Under the tilting ramp of a home exerciser, the left and right tracks each stand on steel ribs, and a member between them has to make both sides share the load when one foot puts up to 1,100 N on one track. It meets the flat inner faces of two parallel ribs, 213.65 mm apart and 6.35 mm thick, at a point 495 mm up the slope from the ramp's pivot, where the ribs reach from the tracks' underside to 41 mm below it. It must not hang below the ribs, since fingers need room under the ramp; 20,000 a year, for indoor use.

One loaded track tries to sink and twist against the other, so the tie has to resist both bending and torsion. A round tube does that with little steel. I take stock S235 tube, 34.925 mm across with a 3 mm wall.

If half the foot's load crosses over, the ends see 550 × 107 = 59 N m. On a section modulus of 2,215 mm³ that is 27 MPa, which leaves the welds plenty of reserve.

Set against the level of the tracks' underside, the tube ends 6 mm above the ribs' lower edge. There is room for a weld there, and nothing hangs below. The ribs are flat and parallel, so the ends are simply sawn square at 213.65 mm, with no coping or holes. It is MIG-welded to both ribs and powder coated with the ramp.

CAD program (OpenSCAD, mm):

```openscad
// Cross tube. It runs along z with its middle at the origin; in the ramp it lies across the slope,
// 495 mm up from the pivot, with its top at the level of the tracks' underside.

$fn = 96;

heavy_plate = 6.35;
ramp_rib_aside = 12;
cross_tube = [34.925, 3];
track_y = 122;

d = cross_tube[0];
wall = cross_tube[1];
half = track_y - ramp_rib_aside - heavy_plate / 2;

linear_extrude(height = 2 * half, center = true)
    difference() {
        circle(d = d);
        circle(d = d - 2 * wall);
    }
```
